- Holds a rear-facing camera and two lamps inside a robot's round head, about 12 g in all.
- Datum: the head's centre; x left, y back, z up, mm. The head's inner wall has a radius of 44.8.
- Camera board: back face at y 28.4, screw holes at (±12.3, z 4). Its lens barrel, Ø14, runs back at z -3.5; the lens mount is 17 square up to y 33.
- Lamp board: back face at y 36.2, screw holes at (±8.2, z -11.6), lower edge at z -14.4.
- Lamp lenses: Ø8.2 at (±14.6, z -7.4). Each has a flange Ø10, 1 thick, that lies on the lamp board and must be held there.
- Head's floor: two posts at (±9, y 23), top z -16.1, for 2 mm screws from above.
- The finished unit is lowered in, then slides 6 back until lens and lamps enter their openings.
- 50,000 a year.

Everything here faces backward, so the bracket is shaped to open from its mould along that one direction, without slides. The material is black ABS.

A plate 1.8 mm thick stands at y 37.2, exactly a flange's thickness behind the lamp board. Screwing the board on therefore traps both lamp lenses, without glue. Each lens sits in a tube with walls of about 1.2 mm, trimmed to a sphere 0.2 mm inside the head's wall. The tubes also screen the camera from the lamps' side light.

A 14.4 mm hole passes the lens barrel. Two long posts carry the camera board at y 28.4, and two short ones the lamp board.

A tongue, 24 mm wide and 1.2 mm thick, runs forward to the floor posts. Its screw slots are 2.3 mm wide and open at the front edge. Closed holes would point across the mould's opening direction and need a side core.

Draft thickens the tongue to 1.6 mm at the plate, where its top passes 0.33 mm below the lamp board's lower edge. A routed edge varies by 0.1 to 0.2 mm. A tongue 1.5 mm thick would leave only 0.03 mm, so some boards would jam. The thinner tongue is strong enough: a jolt of 100 times gravity puts 12 N on it, about 12 mm behind the screws, and bends it with some 25 MPa, while ABS yields at about 40.

CAD program (CadQuery, mm):

```python
"""Rear bracket."""

import math
import cadquery as cq

DRAFT = 0.75
PILOT = 1.6
CLEAR = 2.3
BOSS = 4.2
HEAD_R = 47
HEAD_WALL = 2.2
ROOM_R = HEAD_R - HEAD_WALL
REAR_LENS_Z, REAR_LAMP = -3.5, (14.6, -7.4)
BRACKET_Y, BRACKET_Z, BRACKET_SCREW = (37.2, 39), (-16.1, -14.9), (9, 23)  # the tongue's top, with its draft, stays 0.33 below the lamp board
REAR_BOARD_Y, REAR_SCREW, REAR_LAMP_SCREW = 28.4, (12.3, 4), (8.2, -11.6)
LENS_D = 14
LAMP_D = 8.3
LEFT = (1, 0, 0)
BACK = (0, 1, 0)
FRONT = (0, -1, 0)
BOTH = (1, -1)


def lean(length, degrees=DRAFT):
    """How far a drafted face leans over its length."""
    return length * math.tan(math.radians(degrees))


def peg(at, way, d, length, draft=DRAFT):
    """A round boss or hole, d across at its start, that widens by its draft on its way."""
    if draft:
        return cq.Workplane(obj=cq.Solid.makeCone(d / 2, d / 2 + lean(length, draft), length, cq.Vector(at), cq.Vector(way)))
    return cq.Workplane(obj=cq.Solid.makeCylinder(d / 2, length, cq.Vector(at), cq.Vector(way)))


def pilot(at, way, depth):
    """A cored hole for a thread-forming screw, at its size half way down."""
    return peg(at, way, PILOT + lean(depth), depth, -DRAFT)


def pad(at, way, across, size, length, taper=DRAFT, radius=0):
    """A rectangular rib or pocket that narrows by its taper on its way; size is measured across."""
    outline = cq.Sketch().rect(*size)
    if radius:
        outline = outline.vertices().fillet(radius).reset()
    return cq.Workplane(cq.Plane(at, across, way)).placeSketch(outline).extrude(length, taper=taper)


def mirrored(half):
    """A symmetric outline from its corners on the plus side."""
    return [*half, *[(-u, v) for u, v in reversed(half)]]


REAR_LAMP_Y = BRACKET_Y[0] - 1


def make_rear_bracket():
    """Carries the rear camera and its lamps, about the head's centre."""
    (y0, y1), (z0, z1), reach = BRACKET_Y, BRACKET_Z, BRACKET_SCREW[1] - 2.6
    bracket = (
        cq.Workplane("XZ", origin=(0, y1, 0))
        .polyline(mirrored([(12.2, z0 - 0.15), (20.2, -11.5), (20.2, -3), (14.6, 6.6)]))
        .close()
        .extrude(y1 - y0)
    )
    for way in BOTH:
        lamp = cq.Vector(way * REAR_LAMP[0], y1, REAR_LAMP[1])
        boss = cq.Vector(way * REAR_LAMP_SCREW[0], y1, REAR_LAMP_SCREW[1])
        toward = (lamp - boss).normalized()
        bracket = (
            bracket.union(peg(lamp, BACK, LAMP_D + 2.6, 6, -DRAFT))
            .union(pad(boss + toward, BACK, toward, (BOSS + 2.2, BOSS + 0.2), 6, radius=2))
            .union(peg((way * REAR_LAMP_SCREW[0], REAR_LAMP_Y, REAR_LAMP_SCREW[1]), BACK, BOSS, y0 - REAR_LAMP_Y, 0))
            .union(peg((way * REAR_SCREW[0], REAR_BOARD_Y, REAR_SCREW[1]), BACK, BOSS, y0 - REAR_BOARD_Y))
        )
    bracket = bracket.intersect(cq.Workplane("XY").sphere(ROOM_R - 0.2))

    # the tongue, at its nominal size beside the screws
    spread = 2 * lean(y0 - BRACKET_SCREW[1])
    bracket = bracket.union(pad((0, y0, (z0 + z1) / 2), FRONT, LEFT, (24 + spread, z1 - z0 + spread), y0 - reach))

    bracket = bracket.cut(peg((0, REAR_LAMP_Y, REAR_LENS_Z), BACK, LENS_D + 0.4, 9, 0))
    for way in BOTH:
        bracket = (
            bracket.cut(peg((way * REAR_LAMP[0], y0, REAR_LAMP[1]), BACK, LAMP_D + 0.1, 9))
            .cut(pilot((way * REAR_LAMP_SCREW[0], REAR_LAMP_Y, REAR_LAMP_SCREW[1]), BACK, 7))
            .cut(pilot((way * REAR_SCREW[0], REAR_BOARD_Y, REAR_SCREW[1]), BACK, 8.5))
            .cut(pad((way * BRACKET_SCREW[0], reach - 0.1, (z0 + z1) / 2), BACK, LEFT, (CLEAR, 4), BRACKET_SCREW[1] + 1.2 - reach, 1))
        )
    return bracket


result = make_rear_bracket()
```
